This flooded front end streamlines a 200 mm underwater vehicle at 5 knots and carries its forward instruments. Stations run aft from the tip in mm; angles start at starboard, 90° up.

- Rear: 190 spigot, stations 351–375; eight M4 threads at 362, from 22.5° every 45°. Flush with the hull at 375.
- Sonar: 30 body, 54 flange seated at 30, three screws on radius 22.
- Ballast ring: 2.1 kg, face at 50, three M5 on radius 35.
- Transducer at 228: 74 flange facing down, 102 below the axis, four M5 on radius 30.
- Water probe at 250, 205°: 22 body, 40 flange seated at radius 90.5, two screws on radius 16.
- Drop weight leaves downward at 305 through a 68 guide. A 6 pin crosses below it, 94.4 under the axis, 90 grip.
- Port charging plug at 319: 22 across, ending at radius 94, worked by fingers.
- Lifting-eye collar: 20, at 362, top.
- Fills and drains freely. 12 a year.

The shell floods, so it carries instruments and water flow but no depth pressure. Powder-printed PA12 forms the curved skin and its angled seats in one piece, without a mould for 12 a year.

The outside is half an ellipse. The rear wall is 4.7 mm thick and clears the spigot by 0.3 mm a side. Ahead of station 50 the nose is solid around the sonar, which gives the ballast ring's threaded inserts material to grip.

A tapered pedestal, 76 mm across at its face, brings the transducer below the hull. The weight guide has a 70 mm opening, 1 mm clear all round, with a lug on each side for the pin. A 58 mm window leaves 18 mm around the charging plug for fingers.

Eight 12 mm holes low down let water in and out. Two 4 mm holes on top release air.

The model, in build123d:

```python
"""Nose fairing."""

from dataclasses import dataclass
from math import cos, radians, sin
from build123d import *

HULL_R = 100
WALL = 5
NOSE_L = 375
JOINT_SCREWS = 8
NOSE_AXIS = 379  # long half axis of the ellipse
SKIRT_R, SKIRT_L, SKIRT_PLAY = 95, 24, 0.3
S_CAP = NOSE_L - SKIRT_L
NOSE_ROOM = 335  # long half axis of the inside
S_SKIRT_SCREWS, SKIRT_HEAD_R = 362, 99.6
S_EYE = S_SKIRT_SCREWS
EYE_COLLAR_D = 20
EYE_SPOT_D = EYE_COLLAR_D + 1
SERVICE_ANGLE = 180
SERVICE_H = 32
SERVICE_WINDOW_D = 58
SONAR_D, SONAR_SEAT, SONAR_FLANGE_D, SONAR_SCREW_R = 30, 30, 54, 22
S_BALLAST = 50
BALLAST_SCREW_R = 35
SHELF_Y = -13
SHELF_T = 3
S_TRANSDUCER = 228
TRANSDUCER_SEAT = 102
TRANSDUCER_SCREW_R = 30
TRANSDUCER_PORT_D = 20
PEDESTAL_D, PEDESTAL_FOOT_D, PEDESTAL_H = 76, 84, 28
S_WEIGHT = 305
MAGNET_L = 30
WEIGHT_D, WEIGHT_L, WEIGHT_RECESS = 60, 48, 3
GUIDE_BORE = WEIGHT_D + 2
GUIDE_WALL = 3
EJECTOR_L = MAGNET_L - WEIGHT_RECESS
DECK_PIN_D, DECK_PIN_GRIP, DECK_PIN_PLAY, DECK_PIN_LUG_R = 6, 90, 0.4, 6.5  # it lies under the weight on deck, and is drawn before a dive
DECK_PIN_Y = SHELF_Y - SHELF_T - EJECTOR_L - WEIGHT_L - DECK_PIN_D / 2 - DECK_PIN_PLAY
S_PROBE, PROBE_ANGLE, PROBE_SEAT, PROBE_BOSS_T = 250, 205, 90.5, 13  # its cell stands in the stream, under the port bow
PROBE_D = 22
PROBE_FLANGE_D = 40
PROBE_SCREW_R = 16
TAPPING_PILOT = 2.3
FLOOD_HOLE_D, FLOOD_STATIONS, FLOOD_ANGLES = 12, (215, 250, 285, 320), (237, 303)
AIR_HOLE_D, AIR_STATIONS = 4, (78, 335)
INSERT_D, INSERT_L = 6, 10  # M5, melted in
PITCHES = {2.5: 0.45, 3: 0.5, 4: 0.7, 5: 0.8, 6: 1, 8: 1.25, 10: 1.5, 12: 1.75, 33: 1.5}
CLEARANCE = {2.5: 2.9, 3: 3.4, 4: 4.5, 5: 5.5, 6: 6.6, 8: 9}
SUNK_HEAD = 2.24  # times the thread, ISO 10642
ON_BASE = (Align.CENTER, Align.CENTER, Align.MIN)
HANGING = (Align.CENTER, Align.CENTER, Align.MAX)
X = Vector(1, 0, 0)
Z = Vector(0, 0, 1)


def facing(point, out, across=None):
    """A place at point whose z is out."""
    return Plane(point, x_dir=across or (X if abs(Vector(out).normalized().Z) > 0.99 else Z), z_dir=out).location


def polar(r, angle, z=0):
    return Vector(r * cos(radians(angle)), r * sin(radians(angle)), z)


def spaced(count, first=0):
    return [first + k * 360 / count for k in range(count)]


def radial(z, r, angle):
    """A place on the hull's skin: z outward, x aft."""
    return facing(polar(r, angle, z), polar(1, angle))


def circle_of(r, angles, z, out=Z):
    return [facing(polar(r, a, z), out) for a in angles]


@dataclass
class Holes:
    """Like holes, each running down its place's z. depth is that of the full diameter."""
    places: list
    d: float
    depth: float
    tap: float = 0
    thread: float = 0
    sink: float = 0
    reamed: bool = False

    def cut(self):
        r = self.d / 2
        mouth = [(self.sink / 2, 0), (r, r - self.sink / 2)] if self.sink else [(r, 0)]
        if self.tap:
            mouth = [(self.tap / 2, 0), (self.tap / 2, -self.thread), (r, -self.thread)]
        corners = [(0, 0), *mouth, (r, -self.depth), (0, -self.depth - 0.6 * r)]
        drill = Solid.revolve(Face(Wire.make_polygon([(x, 0, z) for x, z in corners])), 360, Axis.Z)
        with Locations(*self.places):
            add(drill, mode=Mode.SUBTRACT)

    def threads(self):
        return [{"male": False, "d": self.tap, "pitch": PITCHES[self.tap], "from": p.position, "to": (p * Pos(0, 0, -self.thread)).position} for p in self.places]


def sunk(places, size, wall, below=0):
    """For countersunk heads whose tops lie this far below the places."""
    return Holes(places, CLEARANCE[size], wall + 1, sink=SUNK_HEAD * size + 2 * below)


def drill(*patterns):
    for holes in patterns:
        holes.cut()


def half_section(*corners):
    """The section of a turned piece: corners (r, z), or (r, z, c) with a chamfer c, or a radius -c."""
    with BuildSketch(Plane.XZ) as section:
        Polygon(*[c[:2] for c in corners], align=None)
        for r, z, size in (c for c in corners if len(c) == 3):
            corner = section.vertices().sort_by_distance((r, z, 0))[0]
            chamfer(corner, size) if size > 0 else fillet(corner, -size)
    return section.sketch


def band(r0, r1, z0, z1):
    return half_section((r0, z0), (r1, z0), (r1, z1), (r0, z1))


def half_ellipse(r, length, z):
    with BuildSketch(Plane.XZ) as section:
        with Locations((0, z)):
            Ellipse(r, length)
            Rectangle(r, length, align=(Align.MIN, Align.MAX), mode=Mode.INTERSECT)
    return section.sketch


SKIRT_ANGLES = spaced(JOINT_SCREWS, 180 / JOINT_SCREWS)
SONAR_SCREWS = circle_of(SONAR_SCREW_R, spaced(3, 90), SONAR_SEAT)
ROOM_R, S_ROOM = SKIRT_R + SKIRT_PLAY, S_CAP - 2
BALLAST_SCREWS = circle_of(BALLAST_SCREW_R, spaced(3, 30), 0)
PROBE_PLACE = radial(S_PROBE, PROBE_SEAT, PROBE_ANGLE)
PROBE_SCREWS = circle_of(PROBE_SCREW_R, spaced(2), 0)
TRANSDUCER_PLACE = radial(S_TRANSDUCER, TRANSDUCER_SEAT, 270)
TRANSDUCER_SCREWS = circle_of(TRANSDUCER_SCREW_R, spaced(4, 45), 0)
DECK_PIN_PLACE = facing((DECK_PIN_GRIP / 2, DECK_PIN_Y, S_WEIGHT), X)

with BuildPart() as part:
    revolve(half_ellipse(HULL_R, NOSE_AXIS, NOSE_L), Axis.Z)
    with Locations(TRANSDUCER_PLACE):  # the transducer's pedestal
        Cone(PEDESTAL_FOOT_D / 2, PEDESTAL_D / 2, PEDESTAL_H, align=HANGING)
    with BuildSketch(Plane.YZ):  # a lug for the deck pin on each side of the weight
        SlotCenterPoint((DECK_PIN_Y + 2 * DECK_PIN_LUG_R, S_WEIGHT), (DECK_PIN_Y, S_WEIGHT), 2 * DECK_PIN_LUG_R)
    extrude(amount=DECK_PIN_GRIP / 2, both=True)
    with BuildPart(mode=Mode.SUBTRACT):
        revolve(half_ellipse(ROOM_R, NOSE_ROOM, S_ROOM), Axis.Z)
        revolve(band(0, ROOM_R, S_ROOM, NOSE_L), Axis.Z)
        split(bisect_by=Plane.XY.offset(S_BALLAST))
        revolve(band(0, SONAR_FLANGE_D / 2 + 0.5, SONAR_SEAT, S_BALLAST), Axis.Z)
    with Locations(PROBE_PLACE):  # seat for the water probe
        Cylinder(PROBE_FLANGE_D / 2 + 2.5, PROBE_BOSS_T, align=HANGING)
        Cylinder(PROBE_FLANGE_D / 2 + 0.5, 10, align=ON_BASE, mode=Mode.SUBTRACT)
    Cylinder(SONAR_D / 2 + 0.3, 3 * SONAR_SEAT, mode=Mode.SUBTRACT)  # sonar window
    with Locations(radial(S_WEIGHT, HULL_R + DECK_PIN_LUG_R, 270)):
        Cylinder(GUIDE_BORE / 2 + GUIDE_WALL + 1, 40, align=HANGING, mode=Mode.SUBTRACT)
    with BuildSketch(Plane(radial(S_EYE, HULL_R + 1, 90))):
        SlotCenterPoint((10, 0), (-3, 0), EYE_SPOT_D + 1)
    extrude(amount=-10, mode=Mode.SUBTRACT)
    drill(Holes([radial(s, HULL_R, a) for s in FLOOD_STATIONS for a in FLOOD_ANGLES], FLOOD_HOLE_D, 20),
          Holes([radial(s, HULL_R, 90) for s in AIR_STATIONS], AIR_HOLE_D, 50),
          Holes([radial(S_CAP - SERVICE_H, HULL_R, SERVICE_ANGLE)], SERVICE_WINDOW_D, 14),
          Holes([TRANSDUCER_PLACE], TRANSDUCER_PORT_D, PEDESTAL_H), Holes([TRANSDUCER_PLACE * p for p in TRANSDUCER_SCREWS], INSERT_D, INSERT_L + 0.5),
          Holes([DECK_PIN_PLACE], DECK_PIN_D + DECK_PIN_PLAY, DECK_PIN_GRIP),
          Holes([PROBE_PLACE], PROBE_D + 0.6, PROBE_BOSS_T + 1), Holes([PROBE_PLACE * p for p in PROBE_SCREWS], TAPPING_PILOT, PROBE_BOSS_T + 1),
          sunk([radial(S_SKIRT_SCREWS, HULL_R, a) for a in SKIRT_ANGLES], 4, WALL, HULL_R - SKIRT_HEAD_R),
          Holes(SONAR_SCREWS, TAPPING_PILOT, 10), Holes([Pos(0, 0, S_BALLAST) * p for p in BALLAST_SCREWS], INSERT_D, INSERT_L + 1))

result = part.part
```
